- Closes one side of a recessed control panel that holds a gauge, a push button and a pressure regulator.
- Datum: the back face of the panel's front frame (depth 0) and the panel's mid-height.
- The recess is a folded sheet, 108 wide and 2 thick. Its visible line runs, as depth and height, through (0, 155), (62, 93), (0, 31), (0, -31), (62, -93), (0, -155). The metal lies behind that line.
- This piece is welded to the sheet's side edge and to the frame.
- The finished panel slips through a cut-out 116 wide and 326 high.
- Turning the regulator twists the folds by hand force.
- Both sides of each panel need one: 300 a year.

The folded sheet is floppy on its own; a plate across each end locks its folds. Since the profile is the same above and below mid-height, one flat blank serves both sides.

The outline follows the recess but is shifted 6 deeper. On the slopes that puts its edge 4.2 behind the visible line, or 2.2 behind the 2 mm sheet. On the flat middle it is 4 behind the sheet. That leaves a ledge for a weld from the back, so the front stays clean.

The cut-out sets the limits. With cheeks 2 thick the panel is 112 wide against 116, and at 322 high it clears 326. S235 of 2 mm matches the recess sheet for welding. The straight front edge lies against the frame, and the four rear corners are rounded to 2. Laser cutting finishes the part.

CAD program (FreeCAD, mm):

```python
"""Control cheek."""

import FreeCAD as App
import Part
from FreeCAD import Vector

T = 2
RECESS_H = 310
RECESS_D = 62


def recess_path():
    """Depth and height of the two vees that hold gauge and regulator."""
    half = [(0, RECESS_H / 2), (RECESS_D, RECESS_H / 2 - RECESS_D), (0, RECESS_H / 2 - 2 * RECESS_D)]
    return half + [(y, -z) for y, z in half[::-1]]


corners = [(0, RECESS_H / 2 + 6), *((y + 6, z) for y, z in recess_path()[1:-1]), (0, -RECESS_H / 2 - 6)]
points = [Vector(y, z, 0) for y, z in corners]
cheek = Part.Face(Part.makePolygon(points + points[:1])).extrude(Vector(0, 0, T))

# Round the upright edges of the vees, not the two corners on the straight front
vee_edges = [e for e in cheek.Edges if e.BoundBox.ZLength > T / 2 and e.CenterOfMass.x > 1]
result = cheek.makeFillet(2, vee_edges)
Part.show(result)
```
